- Sliding blade that sweeps gas round the first chamber of an oil-sealed vacuum pump. Two work opposite each other in one rotor; 4,800 are needed a year.
- Chamber: iron, 104 mm bore, 90 mm long between flat plates.
- Rotor: 87.92 mm across, its axis 8 mm above the bore's centre, 1,440 rpm. Slots are 8 mm wide with floors 13.5 mm from the rotor's axis.
- Movement: the tip follows the bore, between 44 and 60 mm from the rotor's axis.
- Springs: two, 4.6 mm outside, 25 mm either side of mid-length. They pass through the rotor and push both vanes apart. Each is 66.7 mm long when the vanes lie level.
- Load: up to 1 bar across the part that stands out.
- Surroundings: oil with some water in it, 12 to 80 °C.

At the top of the bore the whole vane must disappear into a slot 30.5 mm deep, so I make it 30 mm high. At full reach 16 mm stands out and 14 mm is still guided.

Phenolic laminate is light and slides on oiled iron. One bar at full reach bends it with 0.1 × 16² / 2 ÷ (7.9² / 6) ≈ 1.2 MPa at the slot's mouth, which is little for this material. It does grow with heat and water, so the length is 89.65 mm and leaves 0.35 mm between the plates. The thickness of 7.9 mm leaves 0.1 mm in the slot.

The rotor sits off centre, so the vane meets the bore at an angle that swings about 10° each way. A full round tip of 3.95 mm radius keeps a clean line of contact throughout.

Two pockets, 5 mm wide and 12 mm deep, hold the springs. They end 2 mm short of the slot's mouth at full reach, so the most bent section stays solid. Everything is milled from sheet.

The model, in build123d:

```python
"""High vacuum vane."""

from collections import namedtuple
from math import radians, tan
from build123d import *

CUT = Mode.SUBTRACT
LEFT = (-1, 0, 0)
DRILL_POINT = 0.3
LEAD_SLOPE = tan(radians(30))
Hole = namedtuple("Hole", "name how places out d depth pitch through lead", defaults=(0, False, 0))
Vane = namedtuple("Vane", "height thickness length springs pocket_d pocket_depth")
HIGH_L = 90
LOW_L = 26
VANE_PLAY = {HIGH_L: 0.35, LOW_L: 0.16}  # room for the laminate to grow with heat and water
VANES = {length: Vane(30, 7.9, length - VANE_PLAY[length], springs, 5, 12) for length, springs in ((HIGH_L, (-25, 25)), (LOW_L, (0,)))}


def drill(holes):
    """Cuts holes into the piece in work; a tap drill runs on three pitches, a reamer's drill 1 mm."""
    tools = []
    for h in holes:
        r, pilot, run_on = h.d / 2, (h.d - (h.pitch or 0.2)) / 2, h.depth + (3 * h.pitch or 1)
        end = [(0, -h.depth - DRILL_POINT * h.d * (h.how == "drill" and not h.through))]
        if h.how in ("tap", "ream") and not h.through:
            end = [(pilot, -h.depth), (pilot, -run_on), (0, -run_on - DRILL_POINT * 2 * pilot * (h.d <= 10))]
        mouth = [(r + LEAD_SLOPE * h.lead, 0), (r, -h.lead)] if h.lead else [(r, 0)]
        tool = Solid.revolve(half_section([(0, 0), *mouth, (r, -h.depth), *end]), 360, Axis.Z)
        tools += [Plane(p, z_dir=h.out).location * tool for p in h.places]
    add(tools, mode=CUT)


def half_section(profile):
    """The half section of a round piece, from its (radius, height) corners."""
    return Face(Wire.make_polygon([(r, 0, z) for r, z in profile]))


def vane_holes(vane):
    return [Hole("Spring pockets", "flat", [(0, 0, z) for z in vane.springs], LEFT, vane.pocket_d, vane.pocket_depth)]


vane = VANES[HIGH_L]

r = vane.thickness / 2
with BuildPart() as part:
    with BuildSketch():
        Rectangle(vane.height - r, vane.thickness, align=(Align.MIN, Align.CENTER))
        with Locations((vane.height - r, 0)):
            Circle(r)
    extrude(amount=vane.length / 2, both=True)
    drill(vane_holes(vane))

result = part.part
```
